This is the moving armature of a small AC solenoid valve. At rest it shuts off supply air of up to 8 bar; pulled up, it opens the supply and shuts a vent.

Measure from the plane where it rests. The supply seat's 1.4 mm rim stands 0.1 mm above that plane. The fixed core's face is at 18 mm; its vent seat, 1.6 mm across, stands 0.1 mm proud. Travel is 0.5 mm. Both seats need vulcanised rubber to close on.

From 4 mm upward it slides in a 7.3 mm guide tube; below that the room is 9.2 mm wide. A 7.4x8.4 mm spring, 3.5 mm long at rest, pushes it down from the tube's mouth with 1.4 N. At rest, used air escapes upward past it to a 1.2 mm vent.

A hand cam lifts it from below, off centre, and it may turn. The air may be damp. 20,000 a year.

The coil can only pull a magnetic part, and damp air would rust plain iron, so the plunger is ferritic 430 stainless steel, turned from bar.

Its length is the distance to the core less the travel: 18 − 0.5 = 17.5 mm. The body is 7.2 mm across, which leaves 0.05 mm all round in the guide tube. 

At the lower end a rim, 8.6 mm across and 0.5 mm thick, carries the spring. The cam lifts the plunger by the same rim. Because it is round, the lift is the same however the plunger has turned.

Two flats, 6.4 mm apart, run from just above the rim to the top. They open 2.1 mm² to the used air, more than the vent's 1.1 mm².

Each end has a pocket for rubber, 2.5 mm across and 1.5 mm deep, wider than either seat. A 1.5 mm hole joins the pockets, so both pads are one piece of rubber and neither can come out.

The part in OpenSCAD (millimetres):

```openscad
// Plunger.

$fn = 96;

PLUNGER = 7.2;
PLUNGER_L = 17.5;
PLUNGER_AF = 6.4;
RIM = 8.6;
RIM_T = 0.5;
PAD = 2.5;
PAD_T = 1.5;
PAD_STEM = 1.5;
eps = 0.01;
PLUNGER_LINE = [[RIM, 0], [RIM, RIM_T], [PLUNGER, RIM_T], [PLUNGER, PLUNGER_L]];
PAD_LINE = [[PAD, -eps], [PAD, PAD_T], [PAD_STEM, PAD_T], [PAD_STEM, PLUNGER_L - PAD_T], [PAD, PLUNGER_L - PAD_T], [PAD, PLUNGER_L + eps]];

// Revolves [diameter, z] points, closed to the axis.
module spin(line) {
    rotate_extrude()
        polygon([
            [0, line[0][1]],
            for (p = line) [p[0] / 2, p[1]],
            [0, line[len(line) - 1][1]]
        ]);
}

difference() {
    spin(PLUNGER_LINE);
    for (y = [-1, 1] * (PLUNGER_AF + 1) / 2)  // pilot air vents along the flats
        translate([-PLUNGER / 2, y - 1 / 2, 2 * RIM_T])
            cube([PLUNGER, 1, PLUNGER_L]);
    spin(PAD_LINE);
}
```
